This wheel drives a laboratory microtome by hand and carries the latch that locks its stroke. Positions run outwards from the brake drum's face; the handle is at 12 o'clock.

- Shaft: 14.98 mm, ends at 15 mm, tapped M5.
- Driving pin: 5 mm thick, 8 mm long, 14 mm off the axis at 6 o'clock; 5.4 N m.
- Fixed catch plate: outer face at 15.8 mm, hole 44 mm. Hood opening: 156 mm.
- Handle axle: M8 x 13 thread at 60.5 mm radius; handle foot 20 mm across; 50 N.
- Latch bolt: 6.92 x 23.5 mm, plus 9 mm of spring, at 69.5 mm radius, 12 o'clock. Its 3 mm radial pin, 20 mm from the nose, travels 8 mm. A 4 x 5 mm ball plunger bears on it 13 mm from the nose.
- Three steel balance weights, 36.06 x 32 mm, knurled and pressed in, at 54 mm radius: 6 o'clock and 42° to each side.
- Wiped with ethanol. 300 a year.

Steel weights only balance anything in a lighter wheel. In aluminium each adds 32,600 mm³ × (7.85 − 2.70) × 10⁻⁶ = 0.17 kg; in a steel wheel it would add nothing. So the wheel is 6061-T6, turned from a sawn slug, milled and painted.

At 152 mm it leaves 2 mm all round in the hood's opening. The 40 mm hub passes through the catch plate, and the back of the rim stands 1.2 mm off that plate. The latch's bore is 32.5 mm deep and the weights' pockets 32 mm, so the rim is about 37 mm thick and the front stays closed over them.

The driving pin enters a radial slot, 7 x 5.04 mm, which takes torque but leaves centring to the shaft. The pin presses with 5,400/14 = 386 N, and its round side meets the slot's flat one along a line 8 mm long. With a radius of 2.5 mm and a contact modulus of 59,000 MPa for steel on aluminium, the peak is √(386/8 × 59,000/(π × 2.5)) = 600 MPa. Under such a line 6061-T6 starts to yield at about 1.8 × 276 = 500 MPa, so at full torque the slot's side beds in. The contact is only 4 × 48.25/(π × 600) = 0.1 mm wide and the dent about 0.05²/(2 × 2.5) = 0.0005 mm deep, which is harmless beside 0.04 mm of play.

A slot in the rim, 11 mm long, ends the latch pin's travel; the ball plunger also goes in through it. A 22 mm spot face seats the handle's axle squarely on the crowned front.

The model, in CadQuery:

```python
"""Handwheel. z runs outwards along the shaft, with the brake drum's face at z = 128; +y is 12 o'clock."""

from math import cos, radians, sin
import cadquery as cq

PITCH = {3: 0.5, 4: 0.7, 5: 0.8, 6: 1, 8: 1.25}  # ISO 261 coarse
CLEAR = {3: 3.4, 4: 4.5, 5: 5.5, 6: 6.6}  # ISO 273 medium
PLAY = 0.04
TIGHT = 0.02
SHAFT_D = 15
DRUM_AT = (113, 128)
SHAFT_END = 143
DRIVE_PIN_R = 14
WHEEL_R, WHEEL_BACK, WHEEL_RIM, WHEEL_FACE, WHEEL_SEAT = 76, 145, 182, 184.5, 174
HANDLE_R = 60.5
HANDLE_SEAT = 181.5
WEIGHT_D, WEIGHT_L, WEIGHT_R, WEIGHT_ANGLES = 36, 32, 54, (-132, -90, -48)
LATCH_R, LATCH_TAB, LATCH_TRAVEL = 69.5, 165, 8
LATCH_D = 7
LATCH_END = 168.5
DETENT_AT = 158


def polar(radius, angle):
    return radius * cos(radians(angle)), radius * sin(radians(angle))


def drill(body, origin, d, depth, plane="XY"):
    """A round hole from origin along the plane's normal, or against it if depth is negative."""
    return body.cut(cq.Workplane(plane, origin=origin).circle(d / 2).extrude(depth))


def tap(body, origin, d, depth):
    """A blind thread downwards, with its core hole three pitches deeper."""
    body = drill(body, origin, d, -depth)
    return drill(body, origin, round(d - PITCH[d], 1), -(depth + 3 * PITCH[d]))


def handwheel_blank():
    profile = (
        cq.Workplane("XZ")
        .moveTo(0, DRUM_AT[1])
        .lineTo(20, DRUM_AT[1])
        .lineTo(20, WHEEL_BACK)
        .lineTo(WHEEL_R, WHEEL_BACK)
        .lineTo(WHEEL_R, WHEEL_BACK + 10)
        .lineTo(WHEEL_R - 1.5, WHEEL_RIM)
        .radiusArc((16, WHEEL_FACE), -1100)
        .lineTo(15, WHEEL_FACE - 1.2)
        .lineTo(0, WHEEL_FACE - 1.2)
        .close()
    )
    rim = profile.vertices(cq.selectors.NearestToPointSelector((WHEEL_R - 1.5, 0, WHEEL_RIM))).vals()
    wheel = (
        cq.Workplane("XZ")
        .add(profile.val().fillet2D(4, rim))
        .toPending()
        .revolve(360, (0, 0, 0), (0, 1, 0))
    )
    wheel = drill(wheel, (0, 0, DRUM_AT[1]), SHAFT_D, SHAFT_END + 2 - DRUM_AT[1])
    wheel = drill(wheel, (0, 0, WHEEL_SEAT), 9.5, 10)
    return drill(wheel, (0, 0, WHEEL_SEAT), CLEAR[5], -40)


SPRINGS = {  # wire, outside, active coils, free length, fitted length
    "latch": (0.5, 6.5, 9, 28, 9),
}

wheel = handwheel_blank()
wheel = drill(wheel, (0, HANDLE_R, HANDLE_SEAT), 22, 10)
wheel = tap(wheel, (0, HANDLE_R, HANDLE_SEAT), 8, 15)
wheel = drill(wheel, (0, LATCH_R, WHEEL_BACK), LATCH_D, LATCH_END + SPRINGS["latch"][4] - WHEEL_BACK)
wheel = drill(wheel, (0, WHEEL_R, DETENT_AT), 4 - TIGHT, 15.6, "XZ")  # the ball plunger goes in through the slot, and lies under the bolt
wheel = wheel.cut(
    cq.Workplane("XZ", origin=(0, WHEEL_R, LATCH_TAB - LATCH_TRAVEL / 2))
    .slot2D(LATCH_TRAVEL + 3, 3.4, 90)
    .extrude(WHEEL_R - LATCH_R)
)
wheel = wheel.cut(
    cq.Workplane("XY", origin=(0, -DRIVE_PIN_R, DRUM_AT[1]))
    .slot2D(7, 5 + PLAY, 90)
    .extrude(9)
)
wheel = wheel.cut(
    cq.Workplane("XY", origin=(0, 0, WHEEL_BACK))
    .pushPoints([polar(WEIGHT_R, a) for a in WEIGHT_ANGLES])
    .circle(WEIGHT_D / 2)
    .extrude(WEIGHT_L)
)

result = wheel
```
